- Holds a sensing magnet on the end of a motor shaft and drives a second encoder wheel.
- The two encoders must drift apart by exactly one turn for each turn of the joint's output; the motor turns 7.75 times as fast as the output.
- Datum: the sensor chip's face, z = 0, motor at +z.
- Magnet: 6 mm across, 2 mm thick, 0.8 mm from the chip.
- Shaft: 3 mm stub with a flat 1.1 mm from the axis, z = 3.0 to 5.8, then a 5 mm shoulder.
- Second wheel: 31 teeth, module 0.5, 20°, axis 14.65 mm away, teeth at z = 0.8 to 3.9.
- A fixed casting begins at z = 4.3, with a 12 mm hole round the shaft.
- 3,180 rpm, next to no torque, runs dry.
- 10,000 a year.

For N teeth the drift per motor turn is 1 - N/31. Over 7.75 motor turns it must be 1, so N = 27.

The load is negligible and the shape holds magnet, gear and hub in one, so it is moulded. PBT-GF30 shrinks little and takes up hardly any water, which keeps the magnet centred.

The teeth are 3.1 mm wide and 14.5 mm over the tips, and end 0.4 mm short of the casting. They are thinned by 0.06 mm, for play between the two gears. A slim hub, 5.6 mm at its end, passes through the casting's hole and stops on the shaft's shoulder. That stop sets the 0.8 mm between magnet and chip.

The magnet drops into a 6.12 mm pocket, 2 mm deep, with a chamfered mouth. Behind it a 3.06 mm hole with a flat goes over the stub. The flat fixes the angle, and the 0.03 mm a side is room for adhesive.

The part in CadQuery (millimetres):

```python
"""Encoder pinion. z = 0 is the face of magnet and gear, 0.8 mm from the chip's face; the motor is at +z."""

import math
import cadquery as cq

LEAD_IN = 0.3  # chamfer on the pocket's mouth; the shaft's shoulder stands as far out of its bearing
DRAFT = 3  # degrees, where lean() is given no angle; the hub has 1
BOND_GAP = 0.03  # a side, round the stub; twice this round the magnet
ROTOR_BEARING = (5, 16, 5, 8.5)  # 625: bore, outer, width, shoulder
GEAR_W = 8
SUN_W = 9
DISC_BOSS_H = 0.6
DISH_H = 1.2
STUB_D = 3
STUB_FLAT = 1.1
PINION = (0.5, 27, 0, 0.06)  # module, teeth, shift, backlash
ENCODER_GEAR_T = 3.1
PINION_HUB_D = 5.6
PINION_MAGNET_D = 6
SENSE_MAGNET_T, SENSE_GAP = 2, 0.8
ENCODER_CHIP = (3.9, 4.9, 1.6)  # SOIC-8
BOARD_T = 1.6
BOARD_Z = 4.7
GEAR_Z = 26
ROTOR_Z = 18.4
BOARD_TOP_Z = BOARD_Z + BOARD_T
ENCODER_Z = BOARD_TOP_Z + ENCODER_CHIP[2] + SENSE_GAP
ROTOR_BEARING_Z = ROTOR_Z + DISH_H - DISC_BOSS_H - ROTOR_BEARING[2]
SUN_Z = GEAR_Z - (SUN_W - GEAR_W) / 2


def polar(radius, angle):
    return radius * math.cos(math.radians(angle)), radius * math.sin(math.radians(angle))


def lean(height, angle=DRAFT):
    return height * math.tan(math.radians(angle))


def turned(points):
    """The half section, as (radius, z), revolved about z."""
    return cq.Workplane("XZ").polyline(points).close().revolve(360, (0, 0, 0), (0, 1, 0))


def tip_radius(gear, addendum=1.0):
    module, teeth, shift, _ = gear
    return module * (teeth / 2 + shift + addendum)


def flank(gear, addendum=1.0, dedendum=1.25):
    """One 20 degree involute from its foot to the tip, as (radius, degrees from the tooth's middle)."""
    module, teeth, shift, backlash = gear
    pressure = math.radians(20)
    base = module * teeth / 2 * math.cos(pressure)
    half = (math.pi / 2 + 2 * shift * math.tan(pressure) - backlash / module) / teeth + math.tan(pressure) - pressure
    first, last = (math.sqrt(max((r / base) ** 2 - 1, 0)) for r in (tip_radius(gear, -dedendum), tip_radius(gear, addendum)))
    rolls = [math.sqrt(first**2 + (last**2 - first**2) * k / 4) for k in range(5)]
    return [(base * math.hypot(1, roll), math.degrees(half - roll + math.atan(roll))) for roll in rolls]


def gear_outline(gear, addendum=1.0, dedendum=1.25, start=0.0):
    """A spur gear with a tooth at the angle start."""
    teeth = gear[1]
    points, root, pitch = flank(gear, addendum, dedendum), tip_radius(gear, -dedendum), 360 / teeth
    foot_angle, tip = points[0][1], points[-1][0]
    outline = cq.Workplane("XY").moveTo(*polar(root, start - foot_angle))
    for middle in (start + k * pitch for k in range(teeth)):
        rising = [polar(radius, middle - angle) for radius, angle in points]
        falling = [polar(radius, middle + angle) for radius, angle in reversed(points)]
        outline = (
            outline.lineTo(*rising[0])
            .spline(rising[1:], includeCurrent=True)
            .threePointArc(polar(tip, middle), falling[0])
            .spline(falling[1:], includeCurrent=True)
            .lineTo(*polar(root, middle + foot_angle))
            .threePointArc(polar(root, middle + pitch / 2), polar(root, middle + pitch - foot_angle))
        )
    return outline.close()


STUB_START = ROTOR_BEARING_Z - LEAD_IN - SUN_Z


def flatted(diameter, flat):
    """A circle with a flat on its +x side."""
    radius = diameter / 2
    y = math.sqrt(radius**2 - flat**2)
    return cq.Workplane("XY").moveTo(flat, -y).lineTo(flat, y).threePointArc((-radius, 0), (flat, -y)).close()


PINION_H = SUN_Z + STUB_START - ENCODER_Z
PINION_POCKET_R = PINION_MAGNET_D / 2 + 2 * BOND_GAP


def magnet_pocket(radius):
    return turned([(0, 0), (radius + LEAD_IN, 0), (radius, LEAD_IN), (radius, SENSE_MAGNET_T), (0, SENSE_MAGNET_T)])


hub = turned([(0, 0), (PINION_HUB_D / 2 + lean(PINION_H, 1), 0), (PINION_HUB_D / 2, PINION_H), (0, PINION_H)])

result = (
    gear_outline(PINION)
    .extrude(ENCODER_GEAR_T)
    .union(hub)
    .cut(magnet_pocket(PINION_POCKET_R))
    .cut(flatted(STUB_D + 2 * BOND_GAP, STUB_FLAT + BOND_GAP).extrude(PINION_H))
)
```
